Behind the well of a laboratory heater, the case needs a cover between its two side pieces. Datum: middle of the well, bench at z = 0, y to the rear.
- Outer face at z = 102, rear at y = 124.
- The well's rim ends at y = 57. A soft seal beside it, 4 mm wide, pushes the cover's front edge up with 0.1 N per mm; its top is to be held at z = 99.5. It lies on a flange of the rim that reaches y = 61.2, at z = 94.2 to 96.7.
- The side pieces start at x = ±74.5. Their 1.2 mm skin laps 4 mm over the cover's ends.
- Their lugs offer 2.9 mm screws from below at x = ±69, y = 80 and 108, seating at z = 90.5.
- The rear wall is 2 mm thick, outside at y = 122.3, top at z = 98.3. Drips must not get in over it.
- A 70 °C metal wall stands at y = 69 to 70.2, up to z = 92.7.
- A hand may lean on it with 100 N. Flame-retardant.
- 1,500 a year.

The cover has to stay flat over a seal that never stops pushing, and carry a hand. I mould it in PC-ABS V0, 2.5 mm thick, drawn vertically with no slides.

A rib 24 mm deep runs across at y = 72, as near the seal as the hot wall allows; the gap is 1 mm. Taken alone, over 138 mm between screws, it sees 100 x 138 / 4 / 126 mm³ = 27 MPa under the hand. A second rib, 12 mm deep, runs along the rear, and five webs 6 mm deep join the two and stiffen the front edge.

The rear wall's top enters the slot between that second rib and a skirt. The skirt hangs 4.8 mm down outside the wall, so drips fall clear. Lips at both ends go under the side pieces' skin with 0.2 mm for adhesive. Four cored bosses, 9 mm high, take the screws.

The part in CadQuery (millimetres):

```python
"""Top plate."""

from math import cos, radians, tan
import cadquery as cq

SIDES = (-1, 1)
WALL = 2.5
RIB_DRAFT = 0.5
GAP = 0.2
SEAM = 74.5
SIDE = 99
BOTTOM, TOP, REAR = 9, 102, 124
SKIN, LAP, SKIRT_T, SKIRT_H = 1.2, 4, 1.5, 5  # the side pieces' skin laps over the top plate's ends, and the top plate's skirt over the rear wall
CORNER = 3.5
LUG_X = 69
TOP_LUGS = (80, 108)
WEBS = 5
WEB_PITCH = 17
WEB_H = 6
GIRDER_Y = 72
GIRDER_H = 24
BOSS_D = 6.2
BOSS_H = 9
PILOT = 2.3
BACK_Y, BACK_T, BACK_TOP = REAR - SKIRT_T - GAP, 2, TOP - CORNER
RIB_T = 1.6
RIM = (173, 114)
RIM_GAP = 0.4
RIM_LAP = 4.2


def under(x, y, z):
    """A place that faces down."""
    return cq.Workplane(cq.Plane((x, y, z), (1, 0, 0), (0, 0, -1)))


def case(half, inset=0):
    """The rear half of the case, with its top and rear wall moved in by inset."""
    lean = tan(radians(RIB_DRAFT))
    top = TOP - inset
    rear = REAR - inset / cos(radians(RIB_DRAFT))
    return (
        cq.Workplane("YZ")
        .polyline([(0, BOTTOM), (rear - (TOP - BOTTOM) * lean, BOTTOM), (rear - inset * lean, top), (0, top)])
        .close()
        .extrude(half, both=True)
        .edges("|X")
        .edges(">(0,1,1)")
        .fillet(CORNER - inset)
    )


def cored(d, depth):
    """A moulded hole, up from z = 0; d is its size half way."""
    lean = depth / 2 * tan(radians(RIB_DRAFT))
    return cq.Workplane(obj=cq.Solid.makeCone(d / 2 - lean, d / 2 + lean, depth))


def boss(height, d=BOSS_D, pilot=PILOT):
    """A screw boss that stands on z = 0."""
    cone = cq.Solid.makeCone(d / 2 + height * tan(radians(RIB_DRAFT)), d / 2, height)
    return cq.Workplane(obj=cone).cut(cored(pilot, height))


# Top and lips under the side pieces' skin, from the rim to the rear wall
plate = (
    case(SEAM - GAP)
    .union(case(SEAM + LAP - GAP, SKIN + GAP))
    .cut(case(SIDE, WALL))
    .intersect(
        cq.Workplane("XY", origin=(0, RIM[1] / 2 + RIM_GAP, BACK_TOP))
        .box(2 * SIDE, REAR, CORNER + 1, centered=(True, False, False))
    )
)

# Ribs; the rear wall's top lies in the groove between the last one and the skirt
first, last = RIM[1] / 2 + RIM_LAP + 1, BACK_Y - BACK_T - 2 * GAP - RIB_T / 2
for y, high in ((GIRDER_Y, GIRDER_H), (last, GIRDER_H / 2)):
    plate = plate.union(under(0, y, TOP - WALL).rect(2 * SEAM - 4, RIB_T).extrude(high, taper=RIB_DRAFT))
plate = plate.union(
    under(0, (first + last) / 2, TOP - WALL)
    .rarray(WEB_PITCH, 1, WEBS, 1)
    .rect(RIB_T, last - first)
    .extrude(WEB_H, taper=RIB_DRAFT)
)

# Skirt
skirt_t = SKIRT_T - GAP / 2
plate = plate.union(
    under(0, REAR - SKIRT_T + skirt_t / 2, BACK_TOP)
    .rect(2 * (SEAM - GAP), skirt_t)
    .extrude(SKIRT_H, taper=RIB_DRAFT)
)

# Screw bosses
lug = boss(BOSS_H).rotate((0, 0, 0), (1, 0, 0), 180)
for s in SIDES:
    for y in TOP_LUGS:
        plate = plate.union(lug.translate((s * LUG_X, y, TOP - WALL)))

result = plate
```
